- Front rail of the slatted shelf above a bathroom cupboard; it also holds the top of the door.
- Datum: z = 0 at the shelf's surface, x = 0 midway between the posts, y = 0 on the screw line, y pointing rearward.
- Posts at x = ±153. A 5 x 60 screw comes through each 27 mm post at y = 0, z = -13.5.
- Eight slats, 25 x 6 mm, lie flush at z = 0, 40 mm apart. Their ends reach y = -0.5.
- The door's top edge is at z = -33 and needs a few millimetres of air. A 6 mm pin rises from it at x = -140, y = 0, to z = -20. The door may lift by 1 mm at most.
- Loads: 50 N from the slats; 580 N sideways on the pin when the door is pushed against its stop, mostly along the rail and away from the left post; 185 N forward on the pin when a child hangs on the open door.
- 10,000 a year.

At the left end, a screw runs lengthwise straight above the door's pin, so the height is shared out from the top: 6 mm of slat, 5 mm of wood, the 5 mm screw, 3 mm of wood, then the 9 mm pivot hole. That makes 28 mm and leaves 5 mm of air above the door.

The hole is 6.5 mm wide and ends 1 mm above the pin, which limits the lift. The pin bears with 580 / (6 x 8) = 12 MPa. The 4.25 mm of wood in front must hold the child's pull and the forward part of the stop load, about 300 N, which is to be tested.

The rail is laminated bamboo, 15 mm thick. One rebate, 8 mm wide and 6 mm deep, takes all eight slats in a single router pass and leaves a 7 mm lip in front. Pilot holes of 3.5 x 34 mm guard the ends against splitting. The left screw, with 33 mm of thread in the rail, has to resist most of the pin's pull.

CAD program (FreeCAD, mm):

```python
"""Front roof rail."""

import FreeCAD as App
import Part
from FreeCAD import Vector

WIDTH = 360
EASE = 1
POST = 27
CLEAR_W = WIDTH - 2 * POST
RAIL_T, RAIL_H = 15, 28
LEDGE = 8  # the rebate that carries the slats
SLAT_T = 6
SCREW_L = 60
SCREW_PILOT = 3.5
SCREW_DROP = 16  # below the top of its shelf
ROOF_SCREW_DROP = 13.5  # this rail's screws lie higher, clear of the pivot hole
SCREW_PILOT_L = SCREW_L - POST + 1
DOOR_GAP = 3
DOOR_W = CLEAR_W - 2 * DOOR_GAP
PIN_EDGE = 10
PIN_GRIP = 8
PIVOT_HOLE = 6.5
PIN_ROOM = 1  # beyond each pin's tip, and so the most that the door can lift
PIVOT_L = PIN_GRIP + PIN_ROOM
PIVOT_X = PIN_EDGE - DOOR_W / 2  # in the frame


def rebated_rail(thickness, ledge, drop, screw_drop=SCREW_DROP):
    """A rail along X, its top at z = 0 and its screws at y = 0; the rebate opens toward +Y."""
    inner = thickness - RAIL_T / 2
    rebate = Part.makeBox(
        CLEAR_W, ledge, drop, Vector(-CLEAR_W / 2, inner - ledge, -drop)
    )
    rail = Part.makeBox(
        CLEAR_W, thickness, RAIL_H, Vector(-CLEAR_W / 2, inner - thickness, -RAIL_H)
    )
    long_edges = [e for e in rail.Edges if e.BoundBox.XLength > CLEAR_W / 2]
    rail = rail.makeFillet(EASE, long_edges).cut(rebate)
    for end in (-1, 1):
        pilot = Part.makeCylinder(
            SCREW_PILOT / 2,
            SCREW_PILOT_L,
            Vector(end * CLEAR_W / 2, 0, -screw_drop),
            Vector(-end, 0, 0),
        )
        rail = rail.cut(pilot)
    return rail


pivot = Part.makeCylinder(PIVOT_HOLE / 2, PIVOT_L, Vector(PIVOT_X, 0, -RAIL_H))
result = rebated_rail(RAIL_T, LEDGE, SLAT_T, ROOF_SCREW_DROP).cut(pivot)
Part.show(result)
```
